An energy chain feeds hoses along a telescopic boom. Its upper run ends on the moving inner boom, and needs an anchor there and a roof against falling dirt and knocks. 120 a year.

Datum: the outer face of the inner boom's side plate, the top face of the chain, and the screw of the chain's end bracket. Distances run forward from that screw.

- The chain is 44 mm wide, its middle 37 mm out from the plate. The end bracket takes one M4 screw from above.
- With the boom drawn in, the upper run is straight for 418 mm, then bends down.
- The plate has tapped M5 holes at 13 and 381 mm, both 17 mm below the chain's top.
- Lifting loops on the outer boom pass 37 mm below the chain's top, from 32 mm out. Nothing may hang down to them.
- Load: about 1 kg of chain and hoses, and a hand leaning on it.

An anchor and a roof can be one angle: an upright flange on the side plate and a level leg over the chain. I bend it from 2 mm S235, with a single fold.

The level leg is 64 mm wide. The chain's outer edge is 59 mm from the plate, so the roof overhangs it by 5 mm. It is 490 mm long, from 17 mm behind the bracket's screw to 473 mm ahead, which covers the whole straight run and the start of the bend when the boom is drawn in.

The flange reaches 28 mm below the chain's top, just enough for the two 5.5 mm holes at 17 mm. It lies against the plate, inboard of the lifting loops. I leave the outer edge without a second fold, so nothing hangs towards the loops.

One 4.5 mm hole in the level leg takes the chain's bracket. The free rims are deburred, because hands and hoses meet them. The level leg's two outer corners stand 64 mm out from the plate, where square ones could cut a hand or a head even when deburred, so I round them to 10 mm. The roof still covers the chain and its bracket, whose nearest corner lies 2.9 mm inside the arc. With so little load, the fold makes the sheet stiff enough.

The part in CadQuery (millimetres):

```python
"""Chain cover. Origin on the side plate's outer face, level with the chain's top and 183 mm ahead of the bracket's screw; x forward, y out from the plate, z up."""

import cadquery as cq

BOOM = 100
INNER = 80
NOSE_T = 6
ARM_X = -200
NOSE_OUT = INNER / 2 + NOSE_T
HOSE_CLAMP_X = (-170, 198, 568)
HOSE_CLAMP_Z = 1400
CHAIN_Y = 83
CHAIN_END_X = (-440, -195)
CHAIN_END_L = 24
TRAY_W = 60
TRAY_T = 2
CHAIN_COVER_X, CHAIN_COVER_Z = (ARM_X, 290), 1417
CHAIN_COVER_CORNER = 10  # the level leg's outer corners, which hands and heads can meet
CLEAR = {3: 3.4, 4: 4.5, 5: 5.5, 6: 6.6, 8: 9, 10: 11, 12: 12.5, 16: 16.5}

CHAIN_SCREW_X = [x + CHAIN_END_L / 2 for x in CHAIN_END_X]

width = TRAY_W + BOOM / 2 - NOSE_OUT

# The bent sheet
cover = (
    cq.Workplane("YZ", origin=(CHAIN_COVER_X[0], 0, 0))
    .moveTo(0, -28)
    .lineTo(0, -TRAY_T)
    .tangentArcPoint((2 * TRAY_T, TRAY_T), relative=False)
    .lineTo(width, TRAY_T)
    .lineTo(width, 0)
    .lineTo(2 * TRAY_T, 0)
    .tangentArcPoint((TRAY_T, -TRAY_T), relative=False)
    .lineTo(TRAY_T, -28)
    .close()
    .extrude(CHAIN_COVER_X[1] - CHAIN_COVER_X[0])
    .edges("|Z")
    .edges(">Y")
    .fillet(CHAIN_COVER_CORNER)
)

# Screw holes in the upright leg, then in the level one
cover = (
    cover.copyWorkplane(cq.Workplane("XZ"))
    .pushPoints([(x, HOSE_CLAMP_Z - CHAIN_COVER_Z) for x in HOSE_CLAMP_X[:2]])
    .circle(CLEAR[5] / 2)
    .cutBlind(-TRAY_T)
    .copyWorkplane(cq.Workplane("XY"))
    .pushPoints([(CHAIN_SCREW_X[1], CHAIN_Y - NOSE_OUT)])
    .circle(CLEAR[4] / 2)
    .cutBlind(TRAY_T)
)

result = cover
```
